Lid for a steel control box under a rail cart's deck, opened for service after the box is drawn out. One per cart, 100 a year.

Heights are from the box's underside, depths from its front face.

- The box is 500 mm wide and 450 mm deep. Its rim is at 194.5 mm, and a foam strip glued under the lid, 5 mm thick, must be squeezed to 3.5 mm on it.
- Two friction hinges of 5 N·m each have their axis at depth 455 and height 205. Their leaves lie on top of the lid, with M4 screws at depth 425, 138 and 162 mm either side of the middle, in clinch nuts for 5.4 mm holes. The lid should stay where it is left.
- A cam lock with a 19 mm body goes in the middle, at depth 36; lock and finger pull weigh about 0.1 kg.
- Fixed posts stand 275 mm off the middle on each side.

Water may drip from above, and bare hands hold the edges.

The lid has to shed water, press evenly on foam and be light enough for its hinges. I cut it from 2 mm DC01 by laser and bend down three skirts, at the front and both sides. The back stays open for the hinges.

Weight sets the sheet. At 2 mm the lid weighs about 4.0 kg, centred 239 mm from the hinge axis, which makes 9.3 N·m when it is level; the lock adds about 0.4. The two hinges hold 10 N·m. That is enough when the lid is well open, but the margin near shut is thin and must be tested. At 3 mm it would fall from any angle below about 45 degrees.

The top is at 200 mm, so its underside is 3.5 mm over the rim. The skirts make the lid 21 mm high and overlap the box by 15.5 mm, with 1 mm of play. On those three sides drips fall outside the seal; at the back only the foam keeps water out. At 506 mm overall it passes the posts with 22 mm a side.

The skirts' lower edges and upright ends, the notches at the front corners and the back edge of the top are all broken by 0.5 mm on both faces, before painting. With only the lower edges broken, the others would stay sharp and could cut a hand. The lock has a 19.5 mm hole, and the lid is painted.

CAD program (FreeCAD, mm):

```python
"""Box lid. A skirt on the front and both sides; the back is open for the hinges."""

import math

import FreeCAD as App
import Part
from FreeCAD import Vector

sides = (-1, 1)
edge_break = 0.5  # on the cut edges that a hand can meet
box_w = 500
box_d = 450
sheet = 2
lid_top, lid_h, lid_play = 200, 21, 1
hinge_x = 150
hinge_pitch = 24
hinge_reach = 30
hinge_r = 5
hinge_screw_xs = [s * hinge_x + t * hinge_pitch / 2 for s in sides for t in sides]
lock_y = 36
lock_hole = 19.5


def outline(points, placement):
    """A polygon; a third number rounds that corner, which must be square."""
    corners = [Vector(p[0], p[1], 0) for p in points]
    edges, start_point, end_point = [], None, None
    for i, corner in enumerate(corners):
        radius = points[i][2] if len(points[i]) == 3 else 0
        back = (corners[i - 1] - corner).normalize()
        ahead = (corners[(i + 1) % len(corners)] - corner).normalize()
        first, last = corner + back * radius, corner + ahead * radius
        if end_point is None:
            start_point = first
        else:
            edges.append(Part.LineSegment(end_point, first).toShape())
        if radius:
            middle = corner + (back + ahead) * (radius * (1 - math.sqrt(0.5)))
            edges.append(Part.Arc(first, middle, last).toShape())
        end_point = last
    edges.append(Part.LineSegment(end_point, start_point).toShape())
    face = Part.Face(Part.Wire(edges))
    face.Placement = placement
    return face


def mirrored(half):
    return half + [(-p[0], *p[1:]) for p in reversed(half)]


hinge_y = box_d + hinge_r
lid_holes = [(0, lock_y, lock_hole), *[(x, hinge_y - hinge_reach, 5.4) for x in hinge_screw_xs]]
lid_half, lid_front = box_w / 2 + lid_play + sheet, -lid_play - sheet

low, inner, start = lid_top - lid_h, lid_top - sheet, lid_front + 2 * sheet + 1
skirt = mirrored([(lid_half, lid_top, 2 * sheet), (lid_half, low), (lid_half - sheet, low), (lid_half - sheet, inner, sheet)])
front = [(start, lid_top), (lid_front, lid_top, 2 * sheet), (lid_front, low), (lid_front + sheet, low), (lid_front + sheet, inner, sheet), (start, inner)]
front_half = lid_half - 2 * sheet - 1

upright_xz = App.Placement(Vector(0, start, 0), App.Rotation(Vector(1, 0, 0), 90))
upright_yz = App.Placement(Vector(-front_half, 0, 0), App.Rotation(Vector(1, 1, 1), 120))
lid = outline(skirt, upright_xz).extrude(Vector(0, box_d - start, 0))
lid = lid.fuse(outline(front, upright_yz).extrude(Vector(2 * front_half, 0, 0))).removeSplitter()

cuts = sorted(lid.Faces, key=lambda face: face.Area)[:8]  # under the three skirts, along the back, and two in each front notch
cut_edges = [edge for cut in cuts for edge in cut.Edges]
middle = lid_top - sheet / 2  # height of the notches' inner corners, which stay square
lid = lid.makeChamfer(edge_break, [
    edge for edge in lid.Edges
    if abs(edge.CenterOfMass.z - middle) > 0.01 and any(edge.isSame(other) for other in cut_edges)
])

for x, y, d in lid_holes:
    lid = lid.cut(Part.makeCylinder(d / 2, 3 * sheet, Vector(x, y, lid_top - 2 * sheet)))

result = lid
Part.show(result)
```
